- Job: press two copper contact jaws toward a fuse cap, with at least 10 N a side at height 10, after years in 60 °C air.
- Datum: the back face of the contact's base, height measured toward the jaw tips, mm.
- The jaws are 6 wide and 0.8 thick. Their outer faces are 12 apart near the base. At height 10 they are 11.2 apart on one contact and 11.7 on the other; the same part must serve both.
- The contact's bends from base to jaw have an outside radius of 1.8. Behind the base the case leaves 0.5 on the narrower contact and 0.6 on the wider.
- A seated cap spreads the jaws by up to 0.25 in all.
- The part goes on from behind the base and must stay on by itself until the case closes round it.
- Case walls stand 15.6 apart beside the jaws.
- It carries no current by design.
- 600,000 a year, two in each holder.

Steel holds its force at a temperature where copper slowly gives way, so a separate U of stainless 301 backs the jaws. It is stamped from hard 0.5 mm strip, 5.5 mm wide, just narrower than the jaws. The inside bend radius is 1.5 mm, three times the thickness, which hard strip can take. A radius of 2 mm is gentler on the strip but does not fit the contact, whose bends have an outside radius of 1.8 mm: the spring would cut 0.09 mm into each, and to clear them it would stand about 0.2 mm off the base, where the case leaves 0.1 mm at most. At 1.5 mm it clears the bends and lies flat on the base.

The legs are 10.5 mm long, so they press about 10 mm up the jaws, and they lean in by 2.4° as fitted. That is the shape shown; free, the legs are formed about 6.5° closer, or 1.2 mm at the tip.

Counting the bending of leg and half base, a leg's stiffness is EI/(L³/3 + 6L²) = 10,900/1,047 = 10.4 N/mm. So 1.2 mm gives about 12 N on the narrower contact, still to be tested. The wider contact with a cap in it spreads each leg by 1.2 + 0.25 + 0.125 = 1.6 mm, and so does the way on over the base. That takes 16.6 N, and the stress at the root is then 16.6 × 10.5/0.23 = 760 MPa, still within hard 301, which yields at about 1,000 MPa. The same grip holds the spring on the contact during assembly.

The model, in FreeCAD:

```python
"""Backing spring."""

from math import atan2, cos, degrees, radians, sin, tan
import FreeCAD as App
import Part
from FreeCAD import Vector

cap_d = 10.3
clip_t = 0.8
jaw_gap = 10.05
jaw_reach = 11
jaw_lean = 1
seat_reach = 14.5
seat_angle = 10
seat_flank = 2.3
backing_t, backing_r, backing_width, backing_reach = 0.5, 1.5, 5.5, 10.5  # radius below the 1.8 outside the contact's bends


def way(angle, length=1):
    return Vector(0, cos(radians(angle)), sin(radians(angle))) * length


def both_sides(half):
    return [Vector(0, -p.y, p.z) for p in reversed(half)] + half


crest = Vector(0, jaw_gap / 2 + clip_t / 2, jaw_reach)
jaw_root = crest + Vector(0, tan(radians(jaw_lean)), -1) * (jaw_reach - clip_t / 2)
seat = Vector(0, crest.y + (cap_d + clip_t) / 2 * (1 / cos(radians(seat_angle)) - 1), seat_reach)
waist = seat + way(-90 - seat_angle, seat_flank)
backing_way = (waist - jaw_root).normalize()
backing_root = jaw_root + Vector(0, 1 - backing_way.y, -1) * ((clip_t + backing_t) / 2)
backing_tip = backing_root + backing_way * backing_reach

# Each bend turns the middle line from level into the backing's way
bend = degrees(atan2(backing_way.z, backing_way.y))
middle_r = backing_r + backing_t / 2
bend_centre = backing_root + Vector(0, -middle_r * tan(radians(bend / 2)), middle_r)


def strip_side(r):
    """One side of the bent strip from tip to tip, with radius r at the bends."""
    half = [bend_centre + way(angle - 90, r) for angle in (0, bend / 2, bend)]
    half.append(backing_tip + way(bend - 90, r - middle_r))
    p = both_sides(half)
    edges = [
        Part.LineSegment(p[0], p[1]).toShape(),
        Part.Arc(p[1], p[2], p[3]).toShape(),
        Part.LineSegment(p[3], p[4]).toShape(),
        Part.Arc(p[4], p[5], p[6]).toShape(),
        Part.LineSegment(p[6], p[7]).toShape(),
    ]
    return edges, p[0], p[-1]


inside, inside_left, inside_right = strip_side(backing_r)
outside, outside_left, outside_right = strip_side(backing_r + backing_t)
ends = [
    Part.LineSegment(inside_left, outside_left).toShape(),
    Part.LineSegment(inside_right, outside_right).toShape(),
]
section = Part.Face(Part.Wire(Part.sortEdges(inside + outside + ends)[0]))
section.translate(Vector(-backing_width / 2, 0, 0))
spring = section.extrude(Vector(backing_width, 0, 0))

result = spring
Part.show(result)
```
